Design the floor that closes a robot's aluminium shell above the two wheels at one end. From the robot's centre, x toward that end, the surrounding skirt's inside has corners at (523, ±339), (439, ±423) and (331, ±423), then runs at 45° to the equipment bay at (224, ±316). The bay's flared walls lead in to (309, ±148). Between y = ±148 the floor must stay open as far as x = 399, for the steering drive. Everything round it is welded on. At (400, ±205) a steering flange of 92 diameter turns through the floor, and a rubber lip, 104 across, runs against the underside to keep water out. A braking resistor that sheds 175 W continuously, and whose thermal switch stops the robot at 100 °C, is bolted on M4 press-in studs at (283.5, −328) and (486.5, −328). A standard 22 mm push button sits at (495, 122). Yearly need: 200.

The floor is a weather seal, a heat sink and a web between the walls, so it is one flat sheet of 2 mm 5052-H32. Aluminium spreads the resistor's 175 W into a large area with outside air below it, and it welds to the shell.

On its own, the floor gets too hot. Its two halves join only through a strip 124 mm wide and 296 mm long, which passes 138 × 0.124 × 0.002 / 0.296 = 0.12 W/K, so the resistor's half, with 0.077 m² of underside, sheds nearly all the heat. At about 10 W/m²K for convection and radiation together it would stand 175 / (0.077 × 10) = 227 K above the air. If the upper face and the welded walls shed half the heat, 114 K remain, and more beside the resistor. In air at 20 °C the thermal switch opens after a rise of 80 K, which an evenly warm floor would reach at 175 × 80 / 114 = 123 W. But the sheet cools over the 150 mm from the resistor to the central opening. Reckoned on its underside, it sheds 20 W/m²K in all, so as a fin it has √(20 / (138 × 0.002)) = 8.5 per metre and works at tanh(8.5 × 0.15) / (8.5 × 0.15) = 67%. With 80 K at the resistor it sheds only 0.67 × 123 = 82 W.

A finned aluminium heat sink therefore hangs below the resistor, on two more M4 press-in studs that point down. Eight fins 160 mm long and 50 mm deep have 8 × 2 × 0.16 × 0.05 = 0.128 m², and at 5 W/m²K they shed 0.128 × 5 × 80 = 51 W. The sink is asked of the shell's designer: a base of 160 × 82 × 5 mm centred on (385, −348), with 2 mm fins along x at a pitch of 10 mm, and the middle fin left out to make room for the nuts. There it clears the turning leg by 5.7 mm, the motor's cable by 12 mm and the tyre, at the top of its travel, by 34 mm. The studs are M4 × 12 with flush heads, as the resistor lies on them, and thermal paste fills the joints above and below the floor.

Floor and sink together shed 82 + 51 = 133 W, so the continuous 175 W is still missed by 42 W, and by more in warmer air. Leg, cable and tyre leave no room for a sink of nearly twice the size. The lead engineer must choose between a second resistor on the floor's other half, with a sink of its own, and driving downhill slowly enough for what floor and sink shed in the warmest air: 133 W at 20 °C, but only 133 × 60 / 80 = 100 W at 40 °C. The second resistor is the better choice, though the push button's cable must make room for it: each half then sheds 87.5 W at a rise of 80 × 87.5 / 133 = 53 K, and the switches stay closed in air up to 47 °C. The two must be of 8 ohm each and wired in parallel, to keep the 4 ohm of the single one: two of 4 ohm would draw 56 / 2 = 28 A from a brake chopper made for 15 A.

Even so, the floor and the sink's fins burn a hand that grips the shell's lower edge there. A 50 mm hot-surface sign on the skirt beside the resistor, asked of the skirt's designer, warns of it. A second resistor needs the same sign on its side, and another above the push button that calls for gloves, as a hand holds on there to push the robot. At the central opening the sheet keeps 1 / cosh(8.5 × 0.15) = 52% of the 53 K, or 28 K, and in air above 23 °C that passes the 51 °C at which a minute's grip burns. Once the lead engineer has chosen, the first robot's floor must be measured at 175 W, or at the lower power reckoned for that air if slower driving is the choice, in the warmest air it will work in, before more are made. The thermal switch must stay closed.

The two steering holes are the tight spot. At 96 mm they leave 2 mm all round the turning flange and still give the 104 mm lip a 4 mm land to run on. Toward the central opening the strip beside each hole is then 205 − 48 − 148 = 9 mm wide. The weld along that edge supports it.

Laser cutting does the outline, both large holes, four 4 mm stud holes and the 22.3 mm button hole together, so their positions agree without a drilling jig. Corners toward the skirt have a 3 mm radius to clear its bends.

The model, in build123d:

```python
"""Lobe floor."""

import math
from build123d import *

LENGTH = 1050
WIDTH = 850
WAIST_X, WAIST_Y = 220, 315
LOBE_CUT = 85
SHEET_T = 2
WING_X = 225
WING_FLARE_X = 310
BAY_X = 405
BAY_Y = 150
BAY_INSIDE = BAY_Y - SHEET_T
END_FRAME_T = 6
BUTTON_HOLE = 22.3
STUD_D = 4
KINGPIN_X, KINGPIN_Y = 400, 205
FLOOR_HOLE_D = 96
RESISTOR = (215, 60, 30, 203, 0)
RESISTOR_AT = (385, -328, 0)  # on a lobe's floor, which cools it
HEAT_SINK_STUDS = [(330, -348), (440, -348)]  # the sink hangs below the resistor, outside the leg's sweep
RELEASE_AT = (495, 122)  # under each end of the deck, where the fingers of a hand that pushes or pulls lie


def four_ways(points):
    return sorted({(a * x + 0, b * y + 0) for x, y in points for a in (-1, 1) for b in (-1, 1)})


def half_outline(inset=0):
    """The left half of the bow tie, from the front round to the rear."""
    k, notch = inset * math.tan(math.radians(22.5)), WIDTH / 2 - WAIST_Y
    front = [(LENGTH / 2 - inset, WIDTH / 2 - LOBE_CUT - k), (LENGTH / 2 - LOBE_CUT - k, WIDTH / 2 - inset),
             (WAIST_X + notch + k, WIDTH / 2 - inset), (WAIST_X + k, WAIST_Y - inset)]
    return front + [(-x, y) for x, y in reversed(front)]


def holes(places, diameter, z=0, depth=None):
    """Holes along z, to a depth from the face at z, or right through."""
    with Locations(*[(x, y, z) for x, y in places]):
        Hole(diameter / 2, depth)


def unit_screws(unit, at):
    x, y, turn = at
    places = four_ways([(unit[3] / 2, unit[4] / 2)])
    return [(x - v, y + u) if turn else (x + u, y + v) for u, v in places]


RESISTOR_STUDS = unit_screws(RESISTOR, RESISTOR_AT)
FLARE_ANGLE = math.degrees(math.atan2(WAIST_Y - BAY_Y, WING_FLARE_X - WING_X))
WING_INSIDE_X = WING_X - SHEET_T * math.tan(math.radians(FLARE_ANGLE / 2))


def flare_inside(y):
    return WING_INSIDE_X + (WAIST_Y - SHEET_T - y) / math.tan(math.radians(FLARE_ANGLE)), y


corners = half_outline(SHEET_T)[:3]
left = [*corners, (WING_INSIDE_X, WING_INSIDE_X + corners[2][1] - corners[2][0]), flare_inside(WAIST_Y - SHEET_T),
        flare_inside(BAY_INSIDE), (BAY_X - END_FRAME_T, BAY_INSIDE)]
with BuildPart() as floor:
    with BuildSketch() as plan:
        Polygon(*left, *[(x, -y) for x, y in reversed(left)], align=None)
        fillet([v for v in plan.vertices() if v.X > WING_FLARE_X], 3)
    extrude(amount=SHEET_T)
    holes([(KINGPIN_X, -KINGPIN_Y), (KINGPIN_X, KINGPIN_Y)], FLOOR_HOLE_D)
    holes(RESISTOR_STUDS, STUD_D)  # M4 self-clinching studs
    holes(HEAT_SINK_STUDS, STUD_D)  # the same, pressed in from above with flush heads
    holes([RELEASE_AT], BUTTON_HOLE)  # IEC 60947-5-1, 22 mm

result = floor.part
```
